- Levels one of the four supports under a mobile robot's load deck. The welded frame's posts never end at quite the same height.
- It lies between a steel post cap, 48 mm square, and an aluminium head that overhangs it.
- Nominal gap between the two: 0.91 mm. The real gap differs from post to post.
- From the cap's centre, two M8 screws pass at (±12, 0) and two 5 mm locating pins at (−9, ±16).
- Load: about 1.5 kN down, with a 300 kg payload set forward and the robot braking, plus the pull of the screws.
- Indoor use. It is fitted once and stays in when the deck is removed.
- 1,200 a year at nominal thickness.

Thickness is the whole function, so the shim should come from stock gauges and not be machined to size. The nominal piece is 0.91 mm DC01 sheet. The same outline, cut in the gauges either side, lets the fitter pick what each post needs.

It covers the full 48 mm square of the cap, with 5 mm corners. About 2,100 mm² is left after the holes, so 1.5 kN adds only 0.7 MPa to the pressure from the screws.

The screw holes are 9 mm. The pin holes are 5.5 mm on 5 mm pins, because the pins locate the head and the shim must not fight them.

Laser cutting suits small lots in several gauges better than a stamping die. Tumbling takes off the burr, which would otherwise add to the height, and zinc keeps rust out of the joint.

CAD program (FreeCAD, mm):

```python
"""Head shim."""

import FreeCAD as App
import Part
from FreeCAD import Vector

SHIM_T = 0.91
CLEAR = {3: 3.4, 4: 4.5, 5: 5.5, 6: 6.6, 8: 9}
SIDES = (1, -1)


def grid(dx, dy, x=0, y=0):
    """The corners of a dx by dy pattern about (x, y)."""
    return [(x + i * dx / 2, y + j * dy / 2) for i in (SIDES if dx else (0,)) for j in (SIDES if dy else (0,))]


POST = 50
POST_R = 5
HEAD_OFFSET = 9
CAP_PITCH = 24
CAP_PINS = grid(0, 32, x=-HEAD_OFFSET)
PIN_D = 5

side = POST - 2
shim = Part.makeBox(side, side, SHIM_T, Vector(-side / 2, -side / 2, 0))
shim = shim.makeFillet(POST_R, [e for e in shim.Edges if e.BoundBox.ZLength > SHIM_T / 2])

holes = [Part.makeCylinder(CLEAR[8] / 2, SHIM_T + 2, Vector(x, y, -1)) for x, y in grid(CAP_PITCH, 0)]
holes += [Part.makeCylinder(CLEAR[PIN_D] / 2, SHIM_T + 2, Vector(x, y, -1)) for x, y in CAP_PINS]
shim = shim.cut(holes)

result = shim
Part.show(result)
```
